The body of a prosthetic hand. Origin on the wrist's axis; x toward the elbow, y toward the back, z toward the thumb.
- Four fingers at 15 mm pitch: roots 9 wide, radius 5, on one 2 mm pin at x −127.5, y −8. Return springs bear 7.5 mm behind it.
- Finger drives: a frame standing at y −4.8, M2 screws at x −99.5, z ±14.
- Tendons pass a 3 mm pull-out pin at x −114, y −12.
- Forked thumb, 18 wide, 4.4 mm legs: M3 pivot along x at x −74, y −14.75, z 19; swings 90°. Its screw carries 8 mm disc springs and goes in from the wrist's side.
- Wrist housing: socket y −17.9 to −2, z ±12.25, x −50 to −33; M2.5 bolts at x −37.5, z ±8.5. The wrist motor, 12 along y and 10 along z, reaches into the palm as far as x −61.2, its middle at y −8.1, z −17.4. A 3.8 mm screw head of its pinion's bridge stands at the tenon's end, at y −16.3, z −13.6.
- Back cover: M2 side screws at x −56.5, y −6.7. A 1.2 mm cap covers the thumb's side.
- Loads: 110 N toward the fingers at y −35; 25 N on the thumb, 40 mm out.
- Width up to 80 mm. 40 yearly.

Fingers pull at one end and the wrist holds at the other, so I want one continuous piece between them, open at the back for the drives. It is a PETG print, solid, built up from the palm's face: the fingers' 110 N then runs along the layers.

Five cheeks carry the knuckle pin, the inner three 5.5 mm wide, under a hood that stops the fingers when straight. At the rear a tenon of 24 × 15.9 mm fills the housing's socket. It runs on 12 mm inside the palm, and two ribs of 3.5 mm tie it to the floor and the knuckles.

The thumb is the awkward load, because its 25 N pulls across the layers. The side wall that carries its lug is therefore 5 mm thick, counting the glued cap, against 3 elsewhere, and a 3 mm rib ties it to the floor.

The pull-out pin's bore opens on the little finger's side, with a groove for its O-ring and another for a cord.

CAD program (FreeCAD, mm):

```python
"""Palm."""

import math
import FreeCAD as App
import Part
from FreeCAD import Vector

PLAY = 0.25  # between printed faces that move
FIT = 0.1  # a side, between printed faces that are pushed together
LEAD = 0.3  # lead-in chamfers
M25 = (2.5, 4.5, 2.5, 2)
M2_CLEAR = 2.3
M2_HEAD_ROOM = 4.3
PILOT_D = 1.6
INSERT_D = 3
INSERT_HOLE = 5.5
BOSS_D = 6.4
MOTOR_W = 12
MOTOR_H = 10
FINGER_PITCH = 15
FINGER_BACK = 5.5
FIRST_L = 25
MIDDLE_L = 22.5
PIN_D = 2
TONGUE_W = 9
LUG_RADII = (5, 3.9, 3.9)
TUNNEL_W = 4.2
TUNNEL_ROOF = 4
TENDON_D = 0.5
COILS = ((0.6, 3.5, 5, 60), (0.6, 3.5, 5, 45), (0.5, 2.4, 6, 35))
RAMP_FOOT = -0.5
PIN_PROUD = 0.3
FINGER_Z = [(1.5 - i) * FINGER_PITCH for i in range(4)]
LONG_PIN_STEP, SHORT_PIN_STEP = FIRST_L / 3, MIDDLE_L / 3  # from a pivot to the pin that a spring's leg bears on
LEG_STEPS = ((SHORT_PIN_STEP, LONG_PIN_STEP), (LONG_PIN_STEP, SHORT_PIN_STEP), (SHORT_PIN_STEP, LONG_PIN_STEP))  # behind and ahead of each joint
LEG_SLOPES = [[math.degrees(math.asin((r + (PIN_D + wire) / 2) / step)) for step in steps] for (wire, r, _, _), steps in zip(COILS, LEG_STEPS)]
PALM_REAR, PALM_FACE, PALM_HALF, PALM_WALL, PALM_SIDE, PALM_CROWN = -50, -21.5, 33, 2.4, 3, 2.5
PALM_ROWS = ((PALM_REAR, 11.3), (-60, 15), (-72, 17.8), (-85, 17.8), (-98, 15.3), (-112, 10.5), (-126, 5.2), (-142, -0.7))  # x, back at its edges
THUMB_EDGE_R, LITTLE_EDGE_R, BACK_EDGE_R = 1, 5, 2
KNUCKLE_X, KNUCKLE_Y, KNUCKLE_R, CHEEK_FRONT = -127.5, -8, 3.2, -129.1
KNUCKLE_PIN_L, KNUCKLE_PIN_Z, KNUCKLE_HEAD_D, KNUCKLE_HEAD_H, KEEPER_OFF = 61, -31.4, 4, 1, 2.4  # a screw's head keeps the pin in
PALM_FRONT, PALM_ROOM_FRONT, HOOD_FRONT = -118, -108, -138
GUARD = ((-115.5, -22), (-128.5, -11.3), (-135.5, -9), (-143, -2.5), (-138, 6))  # the side walls' front edge
SIDE_CAP = ((-108.5, -22), (-118, -14), (-129.5, -8.5), (-127, -1), (-92, 11), (-80, 11.5), (-66.5, -2.7), (-55.5, -15.5), (-52.8, -22))
SIDE_CAP_T = 1.2
SIDE_CAP_R = 3
BEAD_W = 1.2
GROOVE_W = 0.6
GROOVE_DEPTH = 0.5
CAP_PEGS = ((-108, -8), (-88, 6), (-60, -16))
CAP_HOLES = (3.4, 3.4, 3)  # the close hole beside the thumb locates the cap, and its seat's rim clocks it; the far two leave room for the prints' scatter
COVER_FRONT = -120.6
COVER_SPLIT = 4
SIDE_SCREW_X, SIDE_SCREW_Y, SIDE_SCREW_SINK = -56.5, -6.7, 1.6
TENON_END, TENON_Y, TENON_HALF, REAR_WALL = -33.2, (-17.9, -2), 12, 3
KEEL_X, KEELS = -62, ((-12, -8.5), (2, 5.5))  # the tenon runs on inside the palm, and two ribs tie it to the floor and the knuckles
PALM_INNER = PALM_HALF - PALM_SIDE
MOTOR_Y = 3.2
DRIVE_PITCH = 14
RIB_Z = (DRIVE_PITCH, -DRIVE_PITCH)
NUT_EYE_AT = 3.3
FRAME_FLOOR = (-4.8, -2.2)
FRAME_SCREW_X = -99.5
ROD_D = 3
TENDON_SLOT_FLOOR = -15.5
ROD_WRAP = (ROD_D + TENDON_D) / 2
UPPER_ROD, LOWER_ROD = (-111.3, MOTOR_Y - NUT_EYE_AT - ROD_WRAP), (-114, -12)
RELEASE_PIN_L = 61
RELEASE_WELL_D = 9
RELEASE_WELL = 2.5
RELEASE_RING_AT = 4.1
RELEASE_GROOVE = (4.7, 1.3)
RELEASE_MOUTH_D = 4.1
CORD_D, CORD_LOOP_R, CORD_ANGLE, CORD_GROOVE, CORD_NOTCH_D = 1.2, 11, 40, 1.5, 12
THUMB_X, THUMB_Y, THUMB_Z, THUMB_W, THUMB_T, THUMB_LEG = -74, -14.75, 19, 18, 13.5, 4.4
THUMB_NOTCH = 6
THUMB_LUG_R = 4.3
THUMB_LUG_ROOT = 23.3
THUMB_BORE = 3.1
THUMB_WALL, THUMB_WALL_REAR, THUMB_WALL_TOP, THUMB_RIB = 5, -60.2, 9, (-90, -87)  # the side wall that carries the lug, and a rib from it to the floor
DISC_SPRING_D = 8
THUMB_LUG_HALF = THUMB_W / 2 - THUMB_LEG
CUP_BOLT_X = -37.5
CUP_BOLT_Z = 8.5
MODULE = 0.6
WHEEL_TEETH = 52
PINION_TEETH = 12
BRIDGE_SPAN = 18
PINION_ANGLE = 245
GEAR_CENTRES = MODULE * (WHEEL_TEETH + PINION_TEETH) / 2
X, Y, Z = Vector(1, 0, 0), Vector(0, 1, 0), Vector(0, 0, 1)
FLAT = App.Placement()
ACROSS = App.Placement(Vector(0, 0, 0), App.Rotation(Vector(1, 1, 1), 120))  # takes x, y, z to y, z, x


def polar(radius, degrees):
    return radius * math.cos(math.radians(degrees)), radius * math.sin(math.radians(degrees))


def radial(degrees):
    return Vector(0, *polar(1, degrees))


def slab(x, y, z):
    """A block between two x, two y and two z."""
    return Part.makeBox(abs(x[1] - x[0]), abs(y[1] - y[0]), abs(z[1] - z[0]), Vector(min(x), min(y), min(z)))


def peg(start, way, d, length):
    return Part.makeCylinder(d / 2, length, Vector(*start), way)


def sink(start, way, d, depth):
    """A 90 degree countersink, d across at its mouth."""
    return Part.makeCone(d / 2, d / 2 - depth, depth, Vector(*start), way)


def outline(corners):
    """A flat face through corners (u, v) or (u, v, radius)."""
    points = [Vector(c[0], c[1], 0) for c in corners]
    bends = []
    for k, c in enumerate(corners):
        point = points[k]
        r = c[2] if len(c) > 2 else 0
        if r:
            before = (points[k - 1] - point).normalize()
            after = (points[(k + 1) % len(points)] - point).normalize()
            half = before.getAngle(after) / 2
            reach = r / math.tan(half)
            middle = point + (before + after).normalize() * (r / math.sin(half) - r)
            bends.append((point + before * reach, middle, point + after * reach))
        else:
            bends.append((point,))
    edges = []
    for k, bend in enumerate(bends):
        edges.append(Part.LineSegment(bends[k - 1][-1], bend[0]).toShape())
        if len(bend) == 3:
            edges.append(Part.Arc(*bend).toShape())
    return Part.Face(Part.Wire(edges))


def prism(face, z, place=FLAT):
    """A flat face drawn out between two levels over a plane."""
    solid = face.translated(Vector(0, 0, z[0])).extrude(Vector(0, 0, z[1] - z[0]))
    return solid.transformed(place.toMatrix())


def both(size):
    return -size / 2, size / 2


def ramp(pivot, joint):
    """Leads a spring's rear leg under its pin, and so winds it up, as the joint is pushed together.."""
    wire, radius, _, _ = COILS[joint]
    slope = math.radians(LEG_SLOPES[joint][0])
    rear = pivot - LEG_STEPS[joint][0] - PIN_D
    on_slope = lambda y: (pivot - (radius + wire / 2 + PIN_PROUD - y * math.cos(slope)) / math.sin(slope), y)
    return outline([on_slope(TUNNEL_ROOF), (rear, TUNNEL_ROOF), (rear, RAMP_FOOT), on_slope(RAMP_FOOT)])


def palm_section(x, back, wall=0, side=0):
    half, face, back = PALM_HALF - side, PALM_FACE + wall, back - wall
    thumb_r, little_r, back_r = [max(r - wall, 0.5) for r in (THUMB_EDGE_R, LITTLE_EDGE_R, BACK_EDGE_R)]
    crown = PALM_CROWN * (half / PALM_HALF) ** 2
    crown_r = (half ** 2 + crown ** 2) / (2 * crown)
    lean = math.degrees(math.asin((half - back_r) / (crown_r - back_r)))  # where the crown runs into its rounded edges
    back_y = back + crown - crown_r + polar(crown_r - back_r, lean)[0]
    rounds = (  # centre, radius, from and to angle
        (face + thumb_r, half - thumb_r, thumb_r, 90, 180),
        (face + little_r, little_r - half, little_r, 180, 270),
        (back_y, back_r - half, back_r, 270, 360 - lean),
        (back_y, half - back_r, back_r, lean, 90),
    )
    arcs = [[Vector(x, y, z) + radial(a) * r for a in (start, (start + end) / 2, end)] for y, z, r, start, end in rounds]
    edges = []
    for k, arc in enumerate(arcs):
        if k < 3:
            edges.append(Part.LineSegment(arcs[k - 1][2], arc[0]).toShape())
        else:
            edges.append(Part.Arc(arcs[k - 1][2], Vector(x, back + crown, 0), arc[0]).toShape())
        edges.append(Part.Arc(*arc).toShape())
    return Part.Wire(edges)


def palm_skin():
    skin = Part.makeLoft([palm_section(*row) for row in PALM_ROWS], True, False, False, 8)
    front = outline([(GUARD[0][0], -30, 0), (*GUARD[0], 0), (*GUARD[1], 3), (*GUARD[2], 6), (*GUARD[3], 3), (*GUARD[4], 0), (-150, 6, 0), (-150, -30, 0)])
    return skin.cut(prism(front, both(70)))


def palm_room():
    room = Part.makeLoft([palm_section(x + (x == PALM_REAR), back, PALM_WALL, PALM_SIDE) for x, back in PALM_ROWS[:-1]], True, False, False, 8)
    room = room.cut(slab((COVER_FRONT - PLAY, -150), (-30, 30), both(70)))
    return room.cut(slab((PALM_ROOM_FRONT, -150), (-30, FRAME_FLOOR[0]), both(70)))  # the block that the motor frame stands on


def side_cap_outline(grown=0):
    face = outline([(SIDE_CAP[0][0], -26, 0), *[(*c, SIDE_CAP_R * (3 if 3 < k < 8 else 0.7)) for k, c in enumerate(SIDE_CAP[:-1])], (*SIDE_CAP[-1], 0), (SIDE_CAP[-1][0], -26, 0)])
    return face.makeOffset2D(grown) if grown else face


def thumb_slots(z):
    """Where the thumb's two legs come up through the side wall."""
    return [slab((THUMB_X + side * THUMB_LUG_HALF, THUMB_X + side * (THUMB_W / 2 + PLAY)), (-25, THUMB_Y + THUMB_T / 2 + PLAY), z) for side in (1, -1)]


def on_cord_loop(degrees, radius=CORD_LOOP_R):
    """A place on the release cord's circle, counted from the pin."""
    return Vector(*LOWER_ROD, -PALM_HALF) + Vector(*polar(CORD_LOOP_R, CORD_ANGLE), 0) - Vector(*polar(radius, CORD_ANGLE + degrees), 0)


def bridge_legs():
    middle = radial(PINION_ANGLE) * GEAR_CENTRES
    return [middle + radial(PINION_ANGLE + side) * (BRIDGE_SPAN / 2) for side in (90, -90)]


floor = PALM_FACE + PALM_WALL
part = palm_skin().cut(palm_room())
part = part.cut(slab((COVER_FRONT - PLAY, PALM_REAR + 1), (COVER_SPLIT, 30), both(2 * PALM_INNER - 0.2)))  # opening for the back cover

# knuckles: five cheeks under a hood that stops the fingers when straight
hood = KNUCKLE_Y + FINGER_BACK
open_front = outline([(PALM_FRONT, -30), (PALM_FRONT, KNUCKLE_Y - KNUCKLE_R), (KNUCKLE_X, KNUCKLE_Y - KNUCKLE_R + 0.05), (CHEEK_FRONT, KNUCKLE_Y), (CHEEK_FRONT, hood),
                      (HOOD_FRONT, hood), (HOOD_FRONT, 20), (-150, 20), (-150, -30)])
cheeks = peg((KNUCKLE_X, KNUCKLE_Y, -PALM_HALF), Z, 2 * KNUCKLE_R, 2 * PALM_HALF)
part = part.cut(prism(open_front, both(2 * PALM_INNER)).cut(cheeks))
tongue_room = outline([(PALM_FRONT, -25), (PALM_FRONT, KNUCKLE_Y - LUG_RADII[0] - PLAY), (KNUCKLE_X, KNUCKLE_Y), (KNUCKLE_X, hood), (HOOD_FRONT, hood), (HOOD_FRONT, -25)])
way_in = outline([(0, TUNNEL_ROOF), (0, TENDON_SLOT_FLOOR - KNUCKLE_Y), (KNUCKLE_X - UPPER_ROD[0], TENDON_SLOT_FLOOR - KNUCKLE_Y), (KNUCKLE_X - UPPER_ROD[0], TUNNEL_ROOF)])
way_in = prism(way_in, both(TUNNEL_W)).cut(prism(ramp(0, 0), both(TUNNEL_W)))
rooms, bars = [], []
for z in FINGER_Z:
    low, high = z - TONGUE_W / 2 - PLAY, z + TONGUE_W / 2 + PLAY
    rooms.append(prism(tongue_room, (low, high)))
    rooms.append(peg((KNUCKLE_X, KNUCKLE_Y, low), Z, 2 * (LUG_RADII[0] + PLAY), high - low))
    turned = App.Placement(Vector(KNUCKLE_X, KNUCKLE_Y, z), App.Rotation(Y, 180))
    rooms.append(way_in.transformed(turned.toMatrix()))  # for spring and tendon
    bars.append(peg((KNUCKLE_X + SHORT_PIN_STEP, KNUCKLE_Y, z - TUNNEL_W), Z, PIN_D, 2 * TUNNEL_W))  # bar for the spring's leg
part = part.cut(rooms).fuse(bars).removeSplitter()

# the release pin's bore, its O-ring's groove, and the cord's groove with a notch for a fingertip
for d, depth in ((ROD_D + 2 * FIT, RELEASE_PIN_L), (RELEASE_MOUTH_D, RELEASE_RING_AT), (RELEASE_WELL_D, RELEASE_WELL)):
    part = part.cut(peg((*LOWER_ROD, -PALM_HALF), Z, d, depth))
part = part.cut(peg((*LOWER_ROD, RELEASE_RING_AT - RELEASE_GROOVE[1] / 2 - PALM_HALF), Z, *RELEASE_GROOVE))
loop = on_cord_loop(0, 0)
cord = peg(loop, Z, 2 * CORD_LOOP_R + CORD_D, CORD_GROOVE).cut(peg(loop, Z, 2 * CORD_LOOP_R - CORD_D, CORD_GROOVE))
part = part.cut(cord).cut(peg(on_cord_loop(140), Z, CORD_NOTCH_D, CORD_GROOVE))

# the knuckle pin goes in and out on the little finger's side, and takes one finger after the other
for tool in (
    peg((KNUCKLE_X, KNUCKLE_Y, KNUCKLE_PIN_Z), Z, PIN_D + 3 * FIT, KNUCKLE_PIN_L + 0.5),
    peg((KNUCKLE_X, KNUCKLE_Y, KNUCKLE_PIN_Z + KNUCKLE_HEAD_H), -Z, KNUCKLE_HEAD_D + 3 * FIT, 5),
    sink((KNUCKLE_X, KNUCKLE_Y, KNUCKLE_PIN_Z + KNUCKLE_HEAD_H), Z, PIN_D + 3 * LEAD, LEAD),
    peg((KNUCKLE_X + KEEPER_OFF, KNUCKLE_Y + KEEPER_OFF, KNUCKLE_PIN_Z), -Z, M2_HEAD_ROOM, 5),
    peg((KNUCKLE_X + KEEPER_OFF, KNUCKLE_Y + KEEPER_OFF, KNUCKLE_PIN_Z), Z, PILOT_D, 6),
):
    part = part.cut(tool)

# the wall behind the thumb is thicker, and a rib ahead of the recess ties it to the floor
part = part.fuse([
    slab((PALM_ROOM_FRONT - 1, THUMB_WALL_REAR), (floor - 1, THUMB_WALL_TOP), (PALM_HALF - THUMB_WALL, PALM_INNER + 1)),
    slab(THUMB_RIB, (floor - 1, FRAME_FLOOR[0]), (KEELS[1][0], PALM_INNER)),
]).removeSplitter()

# thumb recess, with the lug that the thumb straddles
part = part.cut(slab((THUMB_X - THUMB_W / 2 - PLAY, THUMB_X + THUMB_W / 2 + PLAY), (-25, floor + 1), (THUMB_NOTCH, PALM_INNER)))
lug_back = THUMB_Y + THUMB_LUG_R
lug = outline([(PALM_FACE, THUMB_Z - THUMB_LUG_R, 0), (lug_back, THUMB_Z - THUMB_LUG_R, THUMB_LUG_R - 0.1), (lug_back, THUMB_LUG_ROOT, 0), (-3, THUMB_LUG_ROOT, 0),
               (-1.5, PALM_INNER + 1, 0), (floor, PALM_INNER + 1, 0), (floor, PALM_INNER, 0), (PALM_FACE, PALM_INNER, 0)])
part = part.fuse(prism(lug, (THUMB_X - THUMB_LUG_HALF + PLAY, THUMB_X + THUMB_LUG_HALF), ACROSS)).removeSplitter()
for slot in thumb_slots((THUMB_Z, 40)):
    part = part.cut(slot)
part = part.cut(slab((THUMB_X - THUMB_LUG_HALF, THUMB_X - THUMB_LUG_HALF + PLAY), (-25, lug_back + 3), (THUMB_NOTCH + 1, 40)))
part = part.cut(peg((THUMB_X - THUMB_W / 2, THUMB_Y, THUMB_Z), X, THUMB_BORE + FIT, THUMB_W))
nut_r = (2.75 + FIT) / math.cos(math.radians(30))
nut = [polar(nut_r, 60 * i) for i in range(6)]
trap = outline([(THUMB_Y + u, THUMB_Z + v) for u, v in nut])  # lock nut's trap
part = part.cut(prism(trap, (THUMB_X - THUMB_LUG_HALF, THUMB_X - THUMB_LUG_HALF + 4.4), ACROSS))

# seat of the side cap, and the bead round it
part = part.cut(prism(side_cap_outline(0.2), (PALM_HALF - SIDE_CAP_T, 40)))
groove = prism(side_cap_outline(0.2 + BEAD_W + GROOVE_W), (PALM_HALF - GROOVE_DEPTH, 40))
part = part.cut(groove.cut(prism(side_cap_outline(0.2 + BEAD_W), (PALM_HALF - GROOVE_DEPTH, 40))))
part = part.cut(slab((SIDE_CAP[0][0], SIDE_CAP[-1][0]), (-25, PALM_FACE + GROOVE_DEPTH), (PALM_INNER - 0.4, PALM_INNER - 0.4 + GROOVE_W)))
for (x, y), d in zip(CAP_PEGS, CAP_HOLES):
    part = part.cut(peg((x, y, PALM_INNER - 0.5), Z, d, 5))

# rear wall and tenon
rear_wall = outline([(floor - 1, -PALM_INNER - 1, 3), (TENON_Y[1], -PALM_INNER - 1, 0), (TENON_Y[1], PALM_INNER + 1, 0), (floor - 1, PALM_INNER + 1, 0)])
part = part.fuse(prism(rear_wall, (PALM_REAR - REAR_WALL, PALM_REAR), ACROSS)).removeSplitter()
tenon = slab((PALM_REAR - 1, TENON_END), TENON_Y, both(2 * TENON_HALF))
tenon = tenon.makeChamfer(2 * LEAD, [e for e in tenon.Edges if abs(e.CenterOfMass.x - TENON_END) < 0.01])
part = part.fuse(tenon).removeSplitter()
part = part.fuse(slab((KEEL_X, PALM_REAR), (floor - 1, TENON_Y[1] - PLAY), both(2 * TENON_HALF))).removeSplitter()
for z in KEELS:
    part = part.fuse(slab((PALM_ROOM_FRONT - 1, KEEL_X), (floor - 1, FRAME_FLOOR[0]), z)).removeSplitter()
for z in (CUP_BOLT_Z, -CUP_BOLT_Z):
    part = part.cut(peg((CUP_BOLT_X, -25, z), Y, M25[0] + 0.2, 30))
part = part.cut(peg(X * TENON_END + bridge_legs()[1], -X, M2_HEAD_ROOM + 2 * PLAY, 2))  # clears a screw of the pinion's bridge
my, mz = polar(GEAR_CENTRES, PINION_ANGLE)
part = part.cut(slab((PALM_REAR - REAR_WALL - 1, PALM_REAR + 1), (my - MOTOR_W / 2 - 0.5, 0), (mz - MOTOR_H / 2 - 3, -TENON_HALF)))  # the wrist motor's tail and its leads
part = part.cut(peg((PALM_REAR - REAR_WALL - 1, THUMB_Y, THUMB_Z), X, DISC_SPRING_D + 0.4, REAR_WALL + 2))  # way in for the thumb's screw and springs

# bosses for the motor frame
for z in RIB_Z:
    part = part.fuse(slab((PALM_ROOM_FRONT - 1, FRAME_SCREW_X), (floor - 1, FRAME_FLOOR[0]), (z - 2, z + 2))).removeSplitter()
    part = part.fuse(peg((FRAME_SCREW_X, floor - 1, z), Y, BOSS_D, FRAME_FLOOR[0] - floor + 1)).removeSplitter()
    part = part.cut(peg((FRAME_SCREW_X, FRAME_FLOOR[0], z), -Y, INSERT_D, INSERT_HOLE))
for side in (1, -1):
    part = part.cut(peg((SIDE_SCREW_X, SIDE_SCREW_Y, side * 35), Z * -side, M2_CLEAR, 6))
    part = part.cut(peg((SIDE_SCREW_X, SIDE_SCREW_Y, side * (PALM_HALF - SIDE_SCREW_SINK)), Z * side, M2_HEAD_ROOM, 4))

result = part.removeSplitter()
Part.show(result)
```
